The round drum of a drinks kiosk has a flat back, which this part closes. Heights count from the floor, widths from the centre line, seen from behind. The curved skin ends 622 mm to each side; the floor pan meets the wall at 150, the deck at 784 and a platform's underside at 848. Above 825 the counter's end plates reach in to 619 from the centre at the wall. Safety scanners under the pan look out between 70 and 100 high. A switchgear plate 530 wide stands 300 to the right, from 200 to 735 high, and must pass in and out. A tray 528 long and water cans must pass on the left. Each side gets a door of about 4 kg, whose hinges take M3 screws 605 out, at 248, 262, 678 and 692. Above the deck, between 20 and 465 to the right, a dry hood has room for a C20 mains inlet (M3 screws 42 apart) and three 22 mm operators. Build 100 a year.

This is a flat closing panel that also stiffens the drum, so I cut it from 1.5 mm DC01 and weld it to skin, pan and deck. It reaches from 105 to 848 mm, and so stays above the scanners' view. Above the deck each end steps in by 8 mm, to 614, and clears the counter's end plates by over 4 mm.

Two openings of 540 x 560 mm, from 190 to 750 high, leave 5 mm on each side of the switchgear plate and 6 mm beside the tray. Between them stays a strip of 60 mm, and outside each 52 mm for the hinges.

A thread in 1.5 mm sheet would have only three turns of M3, so the eight hinge screws and the inlet's two get self-clinching nuts in 4.2 mm holes. Such a nut needs 4.8 mm from its middle to an edge, and beside a window 33 mm wide the inlet's two would have only 4.5 mm. So the window is 32.4 mm wide, which gives them the 4.8 mm and still passes the inlet's 32 mm body. Inlet and operators sit in one row at 816, midway between deck and platform, at 70, 140, 230 and 300 to the right, all inside the hood.

The laser cuts everything, the 4.2 mm holes too, since they are almost three times as wide as the sheet is thick. The sheet is too large to tumble, so the edges of the openings and the lower edge are broken by hand before powder coating.

The model, in build123d:

```python
"""Rear wall, drawn flat as seen from behind: x to the right of the centre line, y up from the floor, the outer face on z = 0."""

import math
from build123d import *

CUT = Mode.SUBTRACT
EDGE_BREAK = 0.3  # on the cut edges of large sheets that a hand meets; the holes of clinch parts stay square
CLINCH = {3: (4.2, 6.3, 1.5), 4: (5.4, 7.9, 2), 6: (8.7, 11, 4)}  # self-clinching nuts: hole, body, height


def moved(frame, points):
    return [tuple((frame * Pos(x, y)).position)[:2] for x, y in points]


def outline(*points):
    """A polygon; a third number rounds that corner."""
    with BuildSketch() as sketch:
        with BuildLine():
            ends = []
            for before, here, after in zip(points[-1:] + points[:-1], points, points[1:] + points[:1]):
                p, r = Vector(here[:2]), here[2] if len(here) > 2 else 0
                a, b = (Vector(before[:2]) - p).normalized(), (Vector(after[:2]) - p).normalized()
                half = math.acos(a.dot(b)) / 2
                ends.append((p + a * r / math.tan(half), p + b * r / math.tan(half)))
                if r:
                    ThreePointArc(ends[-1][0], p + (a + b).normalized() * (r / math.sin(half) - r), ends[-1][1])
            for (_, start), (end, _) in zip(ends, ends[1:] + ends[:1]):
                if (end - start).length > 1e-6:
                    Line(start, end)
        make_face()
    return sketch.sketch


def rectangle(xs, ys, r=0):
    return outline((xs[0], ys[0], r), (xs[1], ys[0], r), (xs[1], ys[1], r), (xs[0], ys[1], r))


def slab(sketch, z0, z1, mode=Mode.ADD, on=Location()):
    extrude(on * Pos(0, 0, z0) * sketch, amount=z1 - z0, dir=Plane(on).z_dir, mode=mode)


def disc(d, z0, z1, at=((0, 0),), mode=Mode.ADD, on=Location()):
    with Locations(*[on * Pos(x, y, (z0 + z1) / 2) for x, y in at]):
        Cylinder(d / 2, abs(z1 - z0), mode=mode)


def hole(d, z0, z1, at=((0, 0),), on=Location()):
    disc(d, z0, z1, at, CUT, on)


def cutouts_at(part, z):
    """The rims of the slots and windows in that face, without its round holes."""
    faces = part.faces().filter_by(Plane.XY).filter_by(lambda face: abs(face.center().Z - z) < 1e-4)
    return [edge for face in faces for wire in face.inner_wires() if wire.edges().filter_by(GeomType.LINE) for edge in wire.edges()]


def break_edges(edges, size):
    """Too large to tumble, these sheets are chamfered at the bench with a hand tool; a size of 0 leaves the sheet as the laser cuts it."""
    if size:
        chamfer(edges, size)


DRUM_R = 880
BACK_Y = 620
SKIRT = 105
SKIN = 1.5
SHEET = 2
DECK = 784
PLATFORM = 850
OPENING_X = (30, 570)
OPENING_Z = (190, 750)
DOOR_LAP = 10
DOOR_GAP = 1
HINGE_D = 12
HINGE_Z = (270, 670)
HINGE_SCREWS = [(18, -22), (18, -8)]
HINGES = [(side * (OPENING_X[1] + DOOR_LAP + DOOR_GAP + HINGE_D / 2), BACK_Y + DOOR_GAP + HINGE_D / 2) for side in (-1, 1)]
HINGE_HOLES = [(side * (HINGES[1][0] + x), z + up * dz) for side in (-1, 1) for z, up in zip(HINGE_Z, (1, -1)) for x, dz in HINGE_SCREWS]
INLET_AT, SWITCH_AT, RESET_AT, STOP_AT = [(x, 816) for x in (70, 140, 230, 300)]  # inlet and main switch carry 230 V, and stand clear of an ice maker on the platform, 185 to 465 to the right
OPERATOR_HOLE = 22.4
INLET_SCREWS = [(-21, 0), (21, 0)]
REAR_NUTS = HINGE_HOLES + moved(Pos(*INLET_AT), INLET_SCREWS)
edge = EDGE_BREAK

half, top = round(math.sqrt((DRUM_R - SKIN) ** 2 - BACK_Y**2) - 0.1, 1), PLATFORM - SHEET
with BuildPart() as wall:
    slab(outline((-half, SKIRT), (half, SKIRT), (half, DECK), (half - 8, DECK), (half - 8, top), (8 - half, top), (8 - half, DECK), (-half, DECK)), -SKIN, 0)
    for side in (-1, 1):
        slab(rectangle([side * x for x in OPENING_X], OPENING_Z, 6), -SKIN, 0, CUT)
    break_edges(cutouts_at(wall, 0) + cutouts_at(wall, -SKIN) + list(wall.edges().filter_by(Axis.X).group_by(Axis.Y)[0]), edge)
    hole(CLINCH[3][0], -SKIN, 0, REAR_NUTS)
    hole(OPERATOR_HOLE, -SKIN, 0, [SWITCH_AT, RESET_AT, STOP_AT])
    slab(Pos(*INLET_AT) * rectangle((-16.2, 16.2), (-12.5, 12.5), 2), -SKIN, 0, CUT)  # IEC 60320 C20; no wider, for the clinch nuts beside it need 4.8 to an edge

result = wall.part
```
